- We need 4,500 a year of the rigid tube that stands in a reagent bottle and ends one liquid line of a blot processor. Each machine has nine lines.
- The pump draws liquid up through it and can also send liquid back down into the same bottle.
- Upper end: a soft silicone hose, 4 mm bore and 6 mm outside, is pushed 10 mm over it by hand and must grip without a clip.
- Lower end: it passes through a GL45 bottle neck and may rest on the flat floor. Suction must not stop when it does.
- Flow: 250 ml in 90 s. Doses start at 10 ml of costly antibody, so little should be held in the tube.
- Liquids are buffers and stains with some ethanol, at 4 to 40 °C. The tube is rinsed in water between uses.

A straight tube of one section needs no mould, so this is extruded polypropylene cut to length. PP withstands the buffers and ethanol, and is stiff enough to stand in a bottle where soft hose would curl.

The outside is 4.6 mm. That stretches the 4 mm hose by 15%, so it grips a plain end and no barb has to be formed.

The bore is 3.2 mm, leaving a 0.7 mm wall. At 250 ml in 90 s, 2.8 ml/s through 8 mm² moves at only 0.35 m/s. Over the 180 mm length the tube holds 8 x 180 = 1.4 ml. A bore of 4 mm, like the hose's, would hold 2.3 ml, nearly a quarter of the smallest dose.

The lower end is cut at 45°. A square end could stand flat on the bottle's floor and shut itself off under suction. The slanted one touches at its point and stays open along the side, while still drawing from close to the floor. The upper end is cut square.

The model, in CadQuery:

```python
"""Dip tube, drawn upside down: the hose's end is at z = 0, and the slanted end that goes in the bottle is on top."""

import cadquery as cq
from math import radians, tan

DIP = 4.6
DIP_BORE = 3.2
DIP_LONG = 180
DIP_SLANT = 45


def slope(angle):
    return tan(radians(angle))


tube = cq.Workplane("XY").circle(DIP / 2).circle(DIP_BORE / 2).extrude(DIP_LONG + DIP)

# a slanted tip can't seal on the bottle's floor
rise = DIP * slope(DIP_SLANT)
tip = (
    cq.Workplane("XZ")
    .polyline([
        (-DIP, DIP_LONG + rise),
        (DIP, DIP_LONG - rise),
        (DIP, DIP_LONG + 2 * DIP),
        (-DIP, DIP_LONG + 2 * DIP),
    ])
    .close()
    .extrude(DIP, both=True)
)

result = tube.cut(tip)
```
